Each end of a small hinge in a toy lies in an open saddle and needs something to close it from above.

- The hinge pin is steel, 3 mm across, on the x axis (origin on its centre line). It rocks by about 5°.
- An O-ring of 3 mm bore and 1 mm cord sits on the pin at x 0. It should be squeezed evenly all round, so that the pin has no play.
- The saddle below ends at z 0 and is 3.6 mm wide there in x. It has two 4.8 mm bosses with pilots for 2.2 mm screws at x −0.8, y ±5.6.
- A moving lug stands at x +2.0 and must not be touched.
- Free height over the pin's axis: 4.9 mm.
- When a child presses down on the toy's arm, the pin pushes up with about 5 N.

Two go into every toy: 200,000 a year.

The cap is a small bridge with an ear on each side, injection moulded in ABS. Its middle is 4.2 mm high over the pin, inside the 4.9 mm allowed, and the ears are 2 mm thick under the screw heads.

The underside carries a half round of 3.3 mm diameter, which clears the pin by 0.15 mm all round. Only the O-ring touches. Its groove has a radius of 2.3 mm, where pin and cord together need 2.5, so the cord is squeezed by 0.2 mm and centres the pin without play. The 5 N only squeezes the ring further, until the pin lands on plastic.

The body is 3.5 mm wide at its top and stays inside the saddle's width, clear of the lug. The screw holes follow the bosses and sit 0.8 mm off centre, away from the lug, so the ears clear it too. Everything opens downward or upward, so the mould needs no slide.

CAD program (FreeCAD, mm):

```python
"""Pin cap. Bridges a hinge saddle. Origin on the pin's axis, +x toward the lug."""

import math
import FreeCAD as App
import Part
from FreeCAD import Vector

DRAFT = 0.6  # degrees, on ribs and bosses; the bores here are straight
SLOPE = math.tan(math.radians(DRAFT))
CLEAR = 2.5
BOSS = 4.8
PLATE_T = 2
PIN_D = 3
SADDLE_T = 3.8
PIN_PLAY, CORD, CORD_SQUEEZE, CORD_GROOVE = 0.3, 1, 0.2, 1.4  # an O-ring centres each pin in its saddle without play
PIN_CAP_REACH, PIN_CAP_IN, PIN_CAP_H = 5.6, 0.8, 4.2  # a screw before and behind each pin, set in from the lug


def pillar(places, root, tip, d):
    """Round bosses from height root to height tip, d across at the tip, with draft."""
    high = tip - root
    return [Part.makeCone(d / 2 + SLOPE * high, d / 2, high, Vector(x, y, root)) for x, y in places]


def bore(places, z0, z1, d):
    """Straight pin holes between two heights."""
    return [Part.makeCylinder(d / 2, z1 - z0, Vector(x, y, z0)) for x, y in places]


def rib(root, tip, size):
    """A rib from height root to height tip, of that size at the tip, with draft."""
    wires = []
    for z in (root, tip):
        grow = SLOPE * (tip - z)
        x, y = size[0] / 2 + grow, size[1] / 2 + grow
        wires.append(Part.makePolygon([Vector(-x, -y, z), Vector(x, -y, z), Vector(x, y, z), Vector(-x, y, z), Vector(-x, -y, z)]))
    return Part.makeLoft(wires, True, True)


def ring_groove():
    """The seat of a hinge pin's O-ring, about x."""
    return Part.makeCylinder(PIN_D / 2 + CORD - CORD_SQUEEZE, CORD_GROOVE, Vector(-CORD_GROOVE / 2, 0, 0), Vector(1, 0, 0))


ears = [(-PIN_CAP_IN, s * PIN_CAP_REACH) for s in (1, -1)]
cap = rib(0, PIN_CAP_H, (SADDLE_T - 0.3, 2 * PIN_CAP_REACH - BOSS + 0.2))
cap = cap.fuse(rib(0, PLATE_T, (SADDLE_T - 0.4, 2 * PIN_CAP_REACH))).removeSplitter()
for boss in pillar(ears, 0, PLATE_T, BOSS + 0.3):
    cap = cap.fuse(boss).removeSplitter()
cap = cap.cut(Part.makeCylinder((PIN_D + PIN_PLAY) / 2, 2 * SADDLE_T, Vector(-SADDLE_T, 0, 0), Vector(1, 0, 0)))
cap = cap.cut(ring_groove())
for hole in bore(ears, 0, PLATE_T, CLEAR):
    cap = cap.cut(hole)

result = cap.removeSplitter()
Part.show(result)
```
